- Upper half of a small housing on a toy quadcopter's roof, over an infrared obstacle sensor.
- Datum: receiver's axis at the circuit board's top; x forward, mm.
- Lower half: its rim is 2.9 above the board, from x −14.8 to 24.4. Half widths are 10.2 at the rear, 13.2 at x −0.6 and 12.3 in front.
- Four Ø3 emitters lie level in that rim's plane, looking out. Their backs are at x −12, x 20 and y ±10.1; each is 5.2 long.
- Receiver: body 5 × 6.4, its top 8.7 above the board, with a Ø4 dome on it up to 12.5. The dome must look out upward, and no emitter's light may reach it directly.
- Two 1.7 mm screws come up through the board at x −6.8 and 13.8 and reach 4.2 above it. The hood must hold the board down.

Stray light is the real problem: a receiver that sees its own emitters reports a wall everywhere. I mould the hood in black ABS with 1 mm walls and give the receiver a well of its own, which stands on the board and closes round the body on all four sides. Outside, the roof itself stands between every emitter and the dome. Short collars round the side emitters, which end 1.4 mm behind the tips, a longer sleeve at the rear and a raised ring round the dome only trim what creeps along the surface.

The rim lies in the plane of the emitters' axes, so each emitter's hole is half in this part and the mould opens straight up without slides.

Two bosses, 3.8 mm at the foot, come down to the board's top. The screws pull them onto it, so they clamp the board and close the housing at once. The roof's inside is about 9 mm above the board at the receiver's axis, 0.3 mm over its shoulder. But it slopes down both ways, and leaves only 0.07 mm over the body's rear edge and 0.14 mm over the front one: a receiver soldered 0.1 mm too high would hold the bosses off the board. Before the mould is made, the roof's inside must be made level within the well, 9.0 mm above the board. That gives 0.3 mm throughout and leaves at least 0.7 mm of roof.

The model, in FreeCAD:

```python
"""Sensor hood. The origin is the quadcopter's: the brief's datum lies at x 17.6, z 57.6 here."""

import math
import FreeCAD as App
import Part
from FreeCAD import Vector

THIN = 1.0  # the hood's wall
WEB = 1.0
BOSS_DRAFT = 0.6
THIN_COVE = THIN / 2
SMALL, LARGE = 1.4, 1.7  # tapping screws
PILOT = {SMALL: 1.1, LARGE: 1.35}
BOSS = {SMALL: 3.3, LARGE: 3.8}
LEAD_IN = 0.3
PLINTH_Z = 53
SENSOR_Z = 60.5  # its seam, and the emitters' axes
SENSOR = [(1, 9.8, 65.7, 55.2), (17, 13.2, 67.6, PLINTH_Z), (44, 12.2, 66.2, 54.2)]  # x, half width, top, bottom
SENSOR_X, SENSOR_R, SENSOR_BLEND, EYE_X = (2.8, 42), 3, 0.9, 17.6
COLLAR_D, SLEEVE_END = 6, -0.8
SENSOR_SCREWS = (10.8, 31.4)
WELL = (14.8, 22.2, 3.4)  # shuts the receiver off from the emitters: from x to x, half width
SENSOR_BOARD_Z = 56.6
BOARD_T = 1.0
EMITTERS = [(5.6, 0, 180), (37.6, 0, 0), (EYE_X, 10.1, 90), (EYE_X, -10.1, -90)]  # flange's back, direction
LED_D = 3


def slope(angle):
    return math.tan(math.radians(angle))


def polar(r, angle, about=(0, 0)):
    return about[0] + r * math.cos(math.radians(angle)), about[1] + r * math.sin(math.radians(angle))


def both(half):
    """A whole outline from its left half, which runs from tail to nose."""
    return [(x, -y) for x, y in half] + half[::-1]


def drawn_in(outline, by):
    """The outline with every side moved inward."""
    pairs = list(zip(outline, outline[1:] + outline[:1]))
    hand = math.copysign(1, sum(a[0] * b[1] - a[1] * b[0] for a, b in pairs))
    normals = [Vector(a[1] - b[1], b[0] - a[0], 0).normalize() * hand for a, b in pairs]
    moves = [(m + n) * (by / (1 + m.dot(n))) for m, n in zip(normals[-1:] + normals, normals)]
    return [(x + m.x, y + m.y) for (x, y), m in zip(outline, moves)]


def drafted(x0, x1, half, z0, z1, draft, at=None, inset=0):
    """A block from z0 to z1 that has the outline at height `at` and narrows upward by the draft, or downward if that is negative."""
    at = z0 if at is None else at
    low, high = [inset + (z - at) * slope(draft) for z in (z0, z1)]
    wedge = Part.makeWedge(x0 + low, z0, low - half, high - half, x0 + high,
                           x1 - low, z1, half - low, half - high, x1 - high)
    return wedge.rotated(Vector(0, 0, 0), Vector(1, 0, 0), 90)


def across(side, half=60):
    """A prism along Y with this outline in X and Z."""
    points = [Vector(x, -half, z) for x, z in side]
    return Part.Face(Part.makePolygon(points + points[:1])).extrude(Vector(0, 2 * half, 0))


def post(at, d, root, tip, draft=BOSS_DRAFT):
    """A round boss, d across at its tip, that thickens toward its root."""
    height = abs(tip - root)
    return Part.makeCone(d / 2 + height * slope(draft), d / 2, height, Vector(at[0], at[1], root), Vector(0, 0, tip - root))


def rod(d, start, end):
    way = Vector(*end) - Vector(*start)
    return Part.makeCylinder(d / 2, way.Length, Vector(*start), way)


def pilot(at, screw, mouth, floor):
    """A cored hole for a tapping screw, with its lead-in."""
    way, d = math.copysign(1, floor - mouth), PILOT[screw]
    core = post(at, d - abs(floor - mouth) * slope(BOSS_DRAFT), mouth, floor)
    return core.fuse(post(at, d, mouth - way * 0.05, mouth + way * LEAD_IN, 35))


def rounded_ring(points, r):
    """A closed wire through the points, rounded at all corners but those on the seam."""
    stops = []
    for k, p in enumerate(points):
        if abs(p.z - SENSOR_Z) < 1:
            stops.append([p])
            continue
        a = (points[k - 1] - p).normalize()
        b = (points[(k + 1) % len(points)] - p).normalize()
        half = a.getAngle(b) / 2
        reach = r / math.tan(half)
        middle = p + (a + b).normalize() * (r / math.sin(half) - r)
        stops.append([p + a * reach, middle, p + b * reach])
    edges = []
    for stop, following in zip(stops, stops[1:] + stops[:1]):
        if len(stop) == 3:
            edges.append(Part.Arc(*stop).toShape())
        edges.append(Part.LineSegment(stop[-1], following[0]).toShape())
    return Part.Wire(edges)


def rims(body):
    """The edges round the two end walls, without those on the seam."""
    return [e for e in body.Edges
            if e.BoundBox.XLength < 1
            and abs(e.CenterOfMass.x - SENSOR[1][0]) > 1
            and abs(e.CenterOfMass.z - SENSOR_Z) > 0.1]


def sensor_skin(inset):
    rings = []
    for x, half, top, bottom in SENSOR:
        corners = drawn_in(both([(bottom, half - (SENSOR_Z - bottom) * slope(8)), (SENSOR_Z, half), (top, half - (top - SENSOR_Z) * slope(8))]), inset)
        rings.append(rounded_ring([Vector(x, y, z) for z, y in corners], SENSOR_R - inset))
    x0, x1 = SENSOR_X
    ends = [(x0 + 0.6, 50), (x1 - 0.6, 50), (x1, SENSOR_Z), (x1 - 0.6, 71), (x0 + 0.6, 71), (x0, SENSOR_Z)]
    body = Part.makeLoft(rings, True, True).common(across(drawn_in(ends, inset)))
    return body if inset else body.makeFillet(SENSOR_BLEND, rims(body))


def emitter_holes():
    return [rod(LED_D + 0.1, (x, y, SENSOR_Z), (*polar(9, way, (x, y)), SENSOR_Z)) for x, y, way in EMITTERS]


def sensor_shell(way):
    """The bare hood (1) or base (-1), with the collars round the side emitters and the sleeve round the rear one."""
    collars = [rod(COLLAR_D, (*polar(2.2, a, (x, y)), SENSOR_Z), (*polar(3.8, a, (x, y)), SENSOR_Z)) for x, y, a in EMITTERS[2:]]
    collars.append(rod(LED_D + 2, (SLEEVE_END, 0, SENSOR_Z), (SENSOR_X[0] + 0.6, 0, SENSOR_Z)))
    half = Part.makeBox(70, 40, 20, Vector(-10, -20, min(SENSOR_Z, SENSOR_Z + way * 20)))
    shell = sensor_skin(0).common(half)
    shell = shell.multiFuse([collar.common(half) for collar in collars]).removeSplitter()
    # the cavity, with coves along its end walls
    cavity = sensor_skin(THIN).common(half)
    cavity = cavity.makeFillet(THIN_COVE, rims(cavity))
    shell = shell.cut(cavity)
    for hole in emitter_holes():
        shell = shell.cut(hole)
    return shell


top = SENSOR[1][2]
hood = sensor_shell(1)
middle_skin = sensor_skin(THIN / 2)

# the receiver's well, which stands on the board
foot = SENSOR_BOARD_Z + BOARD_T
outer = drafted(*WELL, foot, 70, -BOSS_DRAFT, inset=-WEB)
inner = drafted(*WELL, foot - 1, 71, BOSS_DRAFT, foot)
outer = outer.makeFillet(THIN_COVE + WEB, [e for e in outer.Edges if e.BoundBox.ZLength > 1])
inner = inner.makeFillet(THIN_COVE, [e for e in inner.Edges if e.BoundBox.ZLength > 1])
hood = hood.fuse(outer.cut(inner).common(middle_skin))

# screw bosses
for x in SENSOR_SCREWS:
    hood = hood.fuse(post((x, 0), BOSS[LARGE], 70, foot).common(middle_skin))
roots = [e for e in hood.Edges
         if e.BoundBox.ZMin > SENSOR_Z + 1.5
         and abs(e.CenterOfMass.y) < 2.3
         and any(abs(e.CenterOfMass.x - x) < 2.3 for x in SENSOR_SCREWS)]
hood = hood.makeFillet(THIN_COVE, roots)
for x in SENSOR_SCREWS:
    hood = hood.cut(pilot((x, 0), LARGE, foot, top - 2))

# the collar round the receiver's dome
hood = hood.fuse(Part.makeCone(COLLAR_D / 2 + 0.3, COLLAR_D / 2 - 0.3, 1.2, Vector(EYE_X, 0, top - 0.6)))
hood = hood.cut(Part.makeCylinder(2.05, 4, Vector(EYE_X, 0, top - 2.6)))

result = hood
Part.show(result)
```
